Background: the lower leg of a walking exoskeleton adjusts in length. This part slides in the upper shank and carries the sprung ankle. Datum: the ankle axis, x forward, y up the leg.

Requirements:
- Sleeve: a channel 22.1 × 12.1 mm, its lower end between 92 and 252 mm above the ankle, its closed upper end 206 mm higher.
- Settings every 10 mm over 160 mm. A screw with a 4 mm point enters at x = 3.5, and stands 190 above the ankle at the middle setting.
- A 5 mm stop pin runs in a sleeve slot at x = 3.5, 288 above the ankle.
- Ankle: 12 mm pin in two flanged bushes, 16 mm outside, 5.5 long under the flange.
- Two springs push up at x = ±27 with up to 2.9 kN each. Their contact height, near y = 2.5, must be adjustable from above.
- Frame stops meet the flanks 32 to 39 above the ankle, at 10° of swing each way; the flanks must be 22 apart there.
- A 6 mm spiral cable runs up the bar at x = −7.5. Its moulded end, 7 mm high and 6 wide, is glued into the bar with its middle at y = 27, and points rearward.
- Bending in the leg's plane: 150 N m, at which the locked knee's brake slips.
- 200 a year.

Sleeve and springs want different shapes, a slim bar and a wide crosspiece. I mill both from one piece of 7075 and hard anodise it. The bar is 22 × 12 mm, with 0.05 mm of play a side, and ends 297 mm above the ankle, so 45 mm stays in the sleeve at full length.

Seventeen 4.1 mm holes give the settings. The cable lies in a groove 6.6 mm wide, open to the rear edge, where the holes at x = 3.5 leave room for it. Through a hole and the groove the section modulus is about 590 mm³, so 150 N m gives 255 MPa, about half the yield of 7075.

Two wings reach out to x = ±33.5. M6 threads at ±27 take the screws that press on the springs and set their height. The wings deepen to 11 mm near the bar: 2.9 kN on a 12 mm lever then bends them with about 145 MPa.

The model, in build123d:

```python
"""Shank bar."""

import math
from build123d import *

SHANK = 420
SHANK_TRAVEL = 160
LENGTH_STEP = 10
DOG_D = 4
CORNER = 3.25


def paired(*spots):
    """Each spot and its twin across x = 0."""
    return [(way * x, *rest) for x, *rest in spots for way in ((1, -1) if x else (1,))]


ROD_W, ROD_HALF, ROD_TOP, SHANK_LOCK, ROD_PIN_Y = 22, 6, 297, (3.5, -230), 288
CORD_X = -7.5
CORD_FOOT = 27
ANKLE_PIN = 12
SPRING_X = 27
WING_Y = 8


def outline(*corners):
    """A face through corners (x, y), or (x, y, radius) where they are rounded."""
    if sum(a[0] * b[1] - a[1] * b[0] for a, b in zip(corners, corners[1:] + corners[:1])) < 0:
        corners = corners[::-1]
    points, turns = [Vector(c[0], c[1]) for c in corners], []
    for k, (p, corner) in enumerate(zip(points, corners)):
        if len(corner) < 3 or not corner[2]:
            turns.append((p, None, p))
            continue
        back, on = (points[k - 1] - p).normalized(), (points[(k + 1) % len(points)] - p).normalized()
        half = math.acos(back.dot(on)) / 2
        reach = corner[2] / math.tan(half)
        turns.append((p + back * reach, p + (back + on).normalized() * (corner[2] / math.sin(half) - corner[2]), p + on * reach))
    edges = []
    for (a, middle, b), (after, _, _) in zip(turns, turns[1:] + turns[:1]):
        edges += [Edge.make_three_point_arc(a, middle, b)] if middle else []
        edges += [Edge.make_line(b, after)] if (after - b).length > 1e-5 else []
    return Face(Wire(edges))


def symmetric(*half):
    """An outline from its right half, listed upward."""
    return outline(*half, *[(-x, *rest) for x, *rest in half[::-1] if x])


def oblong(x0, x1, y0, y1, r=0, at=lambda *corner: corner):
    return outline(at(x0, y0, r), at(x1, y0, r), at(x1, y1, r), at(x0, y1, r))


def pad(sketch, z0, z1, on=Plane.XY, mode=Mode.ADD):
    for face in sketch if isinstance(sketch, list) else [sketch]:
        extrude(on.offset(z0) * face, amount=z1 - z0, dir=on.z_dir, mode=mode)


def pocket(sketch, z0, z1, on=Plane.XY):
    pad(sketch, z0, z1, on, Mode.SUBTRACT)


def spun(profile):
    """The solid that a profile of (radius, z) sweeps about Z."""
    return Solid.revolve(Plane.XZ * outline(*profile), 360, Axis.Z)


def holes(face, spots, shape):
    """Holes into a plane (or down from a height), each a list of (diameter, depth)."""
    face = face if isinstance(face, Plane) else Plane.XY.offset(face)
    tool = spun([(0, 0), *[(d / 2, -depth) for d, depth in shape], *([(0, -shape[-1][1])] if shape[-1][0] else [])])
    add([face.location * Pos(x, y) * tool for x, y in spots], mode=Mode.SUBTRACT)


def plain(d, depth):
    return [(d, 0), (d, depth)]


def seat(d, depth):
    return [(d + 0.8, 0), (d, 0.4), (d, depth)]


def settings(middle, travel, step):
    return [middle - travel / 2 + step * k for k in range(round(travel / step) + 1)]


half, seat_in, seat_out = ROD_W / 2, SPRING_X - 12, SPRING_X + 6.5
with BuildPart() as bar:
    pad(symmetric((9, -13, 8), (seat_in, WING_Y, CORNER), (seat_out, WING_Y, 1), (seat_out, WING_Y + 6.5, 2), (half, WING_Y + 12, CORNER),
                  (half, 42, 6), (half + 5, 52, 12), (half, 62, 6), (half, ROD_TOP, 3.5)), -ROD_HALF, ROD_HALF)
    holes(ROD_HALF, [(0, 0)], seat(ANKLE_PIN + 4, 2 * ROD_HALF))
    holes(ROD_HALF, [(SHANK_LOCK[0], y) for y in settings(SHANK + SHANK_LOCK[1], SHANK_TRAVEL, LENGTH_STEP)], plain(DOG_D + 0.1, 2 * ROD_HALF))
    holes(ROD_HALF, [(SHANK_LOCK[0], ROD_PIN_Y)], plain(5, 2 * ROD_HALF))
    pocket(oblong(CORD_FOOT - 7, ROD_TOP + 10, -3.3, 3.3, CORNER), -20, CORD_X + 3.3, Plane.YZ)  # groove of the stretch cord
    holes(Plane.XZ, paired((SPRING_X, 0)), plain(6, WING_Y + 12))  # for the thrust screws

result = bar.part
```
